This body of a three-finger air gripper is 20 mm across and 27 high; heights count from its base. Jaw feet 6.96 wide and 3.56 high slide radially on a floor at 21, at 270, 30 and 150 degrees, under 4 mm necks, each loaded with 10 N at height 47; between them an 11.4 mm three-armed hook dips to 20.4, its 3.95 rod passing a 4 x 1 O-ring and a 7.035 bush (18.5 to 20.1) to a 9.9 piston that moves between 6.1 and 16.5 at 8 bar, above a 10.94 plug (1.7 to 4.25) on an 11 x 1 circlip. It takes an 11.23 x 0.7 cover, a 16.2 x 6.2 label, two M3 air fittings, two M2 x 2 set screws that shut the direct air ports in the base, two 4 mm magnetic switches from below and, on a 15.5 circle, two 2 mm pins and three screws, M2.5 from below or M1.6 from above; 1,000 are needed yearly, and the gripper may weigh 20 g.

Slides, cylinder and mounting all meet in this piece, and 20 g for the gripper rules out steel and aluminium: about 4.6 cm³ weighs 36 g in steel, 13 g in aluminium 7075 and 8.4 g in magnesium ZK60A-T5. The other parts add about 10 g, so an aluminium body would bring the gripper to 23 g, 3 g over its limit; the magnesium one brings it to 18.4 g. I turn it from bar and mill it from both ends and the sides, with class D powder at hand because the chips burn. Plasma electrolytic oxidation then gives it a hard layer for the sliding feet. Magnesium corrodes where damp joins it to steel or bronze, and the pressed bush keeps its seat in tension, which damp can crack; so the gripper and its air must be kept dry.

The T-slots are 7 x 3.6 with a 4.5 neck. The well between them is only 7.2 across, so the feet keep their floor and roof; shallow pockets give the hook's arms room to dip. The cylinder is 10 mm, widening to 10.5 below the seal's travel, where the lower port opens.

Switch grooves of 4.1 leave 1.25 mm to the cylinder. The screw counterbores sit 48 degrees after each jaw; at 60 two of them would cut into the grooves.

The part in CadQuery (millimetres):

```python
"""Housing, of magnesium ZK60A-T5 to keep the gripper under 20 g."""

import math
import cadquery as cq

BODY_D = 20
BODY_H = 27
RIM = 0.2  # chamfer on both rims
BREAK = 0.15  # chamfer on mouths and small edges
JAW_ANGLES = (270, 30, 150)
SLOT_Z = 21
SLOT_W = 7
SLOT_H = 3.6
SLOT_NECK_W = 4.5
SLOT_MOUTH = 0.2  # chamfer round the outer end
COVER_D = 11.3
COVER_T = 0.7
COVER_LEAD = 0.1
WELL_D = 7.2
WELL_Z = 20.1
POCKET_R = 7  # reach of the pockets that the hook's arms dip into
MOUNT_R = 7.75
MOUNT_ANGLES = tuple(a + 48 for a in JAW_ANGLES)
MOUNT_BORE_D = 3.3
MOUNT_SEAT_Z = 6
MOUNT_THREAD = 2.5
MOUNT_CORE_D = 2.05
MOUNT_THREAD_L = 5
PIN_D = 2  # H7 for ISO 2338 pins
PIN_L = 3
PIN_CORE_D = 1.9
PIN_CORE_L = 3.6
PIN_ANGLES = (168, 288)
GROOVE_ANGLES = (235, 115)
GROOVE_D = 4.1
GROOVE_R = 8.3
GROOVE_MOUTH = 3.2
GROOVE_L = 20
GROOVE_END_R = 7.1  # floor of the round upper end
RECESS_W = 6.5
RECESS_L = 16.5
RECESS_Z = 11
RECESS_R = 9.3
RECESS_EDGE = 0.1  # chamfer round its rim
BORE_D = 10  # H8, polished to Ra 0.3 after the oxide layer is on
ROOF_Z = 16.5
ROOF_T = 0.7  # under the rod seal
ROOF_HOLE_D = 4.2
LEAD_L = 0.7  # lead-in for a seal
PLUG_BORE_D = 11
SHOULDER_Z = 4.4
PASSAGE_D = 10.5  # port A opens here, where the piston seal passes without touching
PASSAGE_Z = 7.9
BUSH_D = 7  # seat H7
BUSH_LEAD = 0.1  # lead-in of the seat
MOVING_GLAND_H = 0.89
GLAND_W = 1.3
CLIP_Z = 0.7
CLIP_RAMP = 0.3  # leads the plug seal out of the groove
CLIP_GROOVE_D, CLIP_GROOVE_W = 11.4, 1.1
PORTS = {"A": (0, 6.2), "B": (45, 14.7)}
PORT_THREAD = 3
SPOT_D = 6.5  # clears the fitting's hexagon of 5.5
SPOT_R = 9.65
DIRECT_R = 7.5
DIRECT_THREAD = 2
DIRECT_THREAD_L = 3.1
DIRECT_CORE_L = 3.7
M2_CORE_D = 1.65
CHANNEL_R = 6.6
CHANNEL_D = {"A": 1, "B": 1.25}
ROD_D = 3.95
EDGE = 0.3  # lead-in chamfers
DRILL_POINT = 0.5 / math.tan(math.radians(59))  # height of a 118 degree point, per diameter
COVER_Z = BODY_H - COVER_T
GLAND_Z = ROOF_Z + ROOF_T
BUSH_Z = GLAND_Z + GLAND_W
ROD_GLAND_D = ROD_D + 2 * MOVING_GLAND_H


def polar(radius, angle, z=0):
    return (radius * math.cos(math.radians(angle)), radius * math.sin(math.radians(angle)), z)


def radial(angle, radius=0, z=0):
    """A plane that faces outward at that angle; its y is up."""
    return cq.Plane(origin=polar(radius, angle, z), xDir=polar(1, angle + 90), normal=polar(1, angle))


def on_body(edge):
    """Whether an edge lies on the body's round outside."""
    return all(math.isclose(math.hypot(p.x, p.y), BODY_D / 2, abs_tol=0.001) for p in edge.positions([0, 0.5, 1]))


def both_sides(half):
    """A closed outline from its half on the +x side."""
    return [*half, *[(-x, y) for x, y in reversed(half)]]


def channel(angle, z):
    """Start and end of the drilling from a direct port to its side port."""
    return cq.Vector(polar(DIRECT_R, angle)), cq.Vector(polar(CHANNEL_R, angle, z))


def drilled(diameter, depth, mouth=()):
    """A drilled hole with its point, from z = 0 upward; mouth outlines a wider start."""
    bore_z = mouth[-1][1] if mouth else 0
    outline = [
        (0, 0), *mouth,
        (diameter / 2, bore_z), (diameter / 2, depth), (0, depth + DRILL_POINT * diameter),
    ]
    return cq.Workplane("XZ").polyline(outline).close().revolve(360, (0, 0, 0), (0, 1, 0))


HOUSING_BORE = [  # (radius, height), from the base up
    (PLUG_BORE_D / 2 + EDGE / 2, 0), (PLUG_BORE_D / 2, EDGE),
    (PLUG_BORE_D / 2, CLIP_Z), (CLIP_GROOVE_D / 2, CLIP_Z), (CLIP_GROOVE_D / 2, CLIP_Z + CLIP_GROOVE_W),
    (PLUG_BORE_D / 2, CLIP_Z + CLIP_GROOVE_W + CLIP_RAMP),
    (PLUG_BORE_D / 2, SHOULDER_Z), (PASSAGE_D / 2, SHOULDER_Z), (PASSAGE_D / 2, PASSAGE_Z), (BORE_D / 2, PASSAGE_Z + LEAD_L),
    (BORE_D / 2, ROOF_Z), (ROOF_HOLE_D / 2, ROOF_Z), (ROOF_HOLE_D / 2, GLAND_Z),
    (ROD_GLAND_D / 2, GLAND_Z), (ROD_GLAND_D / 2, BUSH_Z - EDGE), (ROD_GLAND_D / 2 + EDGE / 2, BUSH_Z),
    (BUSH_D / 2, BUSH_Z), (BUSH_D / 2, WELL_Z - BUSH_LEAD), (WELL_D / 2, WELL_Z),
    (WELL_D / 2, COVER_Z - EDGE), (WELL_D / 2 + EDGE, COVER_Z),
    (COVER_D / 2, COVER_Z), (COVER_D / 2, BODY_H - COVER_LEAD), (COVER_D / 2 + COVER_LEAD, BODY_H),
]

housing = (
    cq.Workplane("XZ")
    .polyline([*HOUSING_BORE, (BODY_D / 2 - RIM, BODY_H), (BODY_D / 2, BODY_H - RIM), (BODY_D / 2, RIM), (BODY_D / 2 - RIM, 0)])
    .close()
    .revolve(360, (0, 0, 0), (0, 1, 0))
)

# T-slots
slot = both_sides([
    (SLOT_W / 2, SLOT_Z), (SLOT_W / 2, SLOT_Z + SLOT_H), (SLOT_NECK_W / 2, SLOT_Z + SLOT_H),
    (SLOT_NECK_W / 2, BODY_H - BREAK), (SLOT_NECK_W / 2 + BREAK, BODY_H)])
for a in JAW_ANGLES:
    housing = housing.cut(cq.Workplane(radial(a)).polyline(slot).close().extrude(BODY_D))
housing = (
    housing.edges()
    .filter(lambda e: on_body(e) and SLOT_Z - 0.01 < e.Center().z < COVER_Z)
    .chamfer(SLOT_MOUTH)
)

# Pockets under the hook's arms
pocket = (
    cq.Workplane("XY", origin=(POCKET_R / 2, 0, WELL_Z))
    .slot2D(POCKET_R, SLOT_NECK_W)
    .extrude(SLOT_Z - WELL_Z)
)
for a in JAW_ANGLES:
    housing = housing.cut(pocket.rotate((0, 0, 0), (0, 0, 1), a))

# Mounting holes and pin holes
mounts = [polar(MOUNT_R, a) for a in MOUNT_ANGLES]
housing = (
    housing.faces(">Z").workplane(origin=(0, 0, BODY_H))
    .pushPoints(mounts)
    .cskHole(MOUNT_BORE_D, MOUNT_BORE_D + 2 * BREAK, 90, BODY_H - MOUNT_SEAT_Z)
    .pushPoints(mounts)
    .hole(MOUNT_CORE_D)
)
housing = housing.cut(cq.Workplane("XY").pushPoints(mounts).circle(MOUNT_THREAD / 2).extrude(MOUNT_THREAD_L))
pin_hole = drilled(PIN_CORE_D, PIN_CORE_L, [(PIN_D / 2 + BREAK, 0), (PIN_D / 2, BREAK), (PIN_D / 2, PIN_L)])
for a in PIN_ANGLES:
    housing = housing.cut(pin_hole.translate(polar(MOUNT_R, a)))

# Sensor grooves
for a in GROOVE_ANGLES:
    housing = housing.cut(
        cq.Workplane("XY", origin=polar(GROOVE_R, a)).circle(GROOVE_D / 2).extrude(GROOVE_L - GROOVE_MOUTH / 2)
    ).cut(
        cq.Workplane(radial(a, GROOVE_END_R)).slot2D(2 * GROOVE_L, GROOVE_MOUTH, 90).extrude(BODY_D / 2)
    )

# Label recess
housing = housing.cut(
    cq.Workplane(radial(JAW_ANGLES[0], RECESS_R, RECESS_Z)).slot2D(RECESS_L, RECESS_W, 90).extrude(BODY_D / 2)
)
housing = (
    housing.edges(cq.selectors.BoxSelector(
        (-RECESS_W / 2 - EDGE, -BODY_D, RECESS_Z - RECESS_L / 2 - EDGE),
        (RECESS_W / 2 + EDGE, 0, RECESS_Z + RECESS_L / 2 + EDGE)))
    .filter(on_body)
    .chamfer(RECESS_EDGE)
)

# Side ports, and the direct ports that join them
for name, (angle, z) in PORTS.items():
    for diameter, floor in ((SPOT_D, SPOT_R), (PORT_THREAD, BORE_D / 2 - 1)):
        housing = housing.cut(cq.Workplane(radial(angle, floor, z)).circle(diameter / 2).extrude(BODY_D / 2))
    start, end = channel(angle, z)
    direct = drilled(M2_CORE_D, DIRECT_CORE_L, [(DIRECT_THREAD / 2, 0), (DIRECT_THREAD / 2, DIRECT_THREAD_L)])
    housing = housing.cut(direct.translate(start))
    drilling = drilled(CHANNEL_D[name], (end - start).Length)
    housing = housing.cut(drilling.val().moved(cq.Plane(origin=start, normal=end - start).location))

result = housing
```
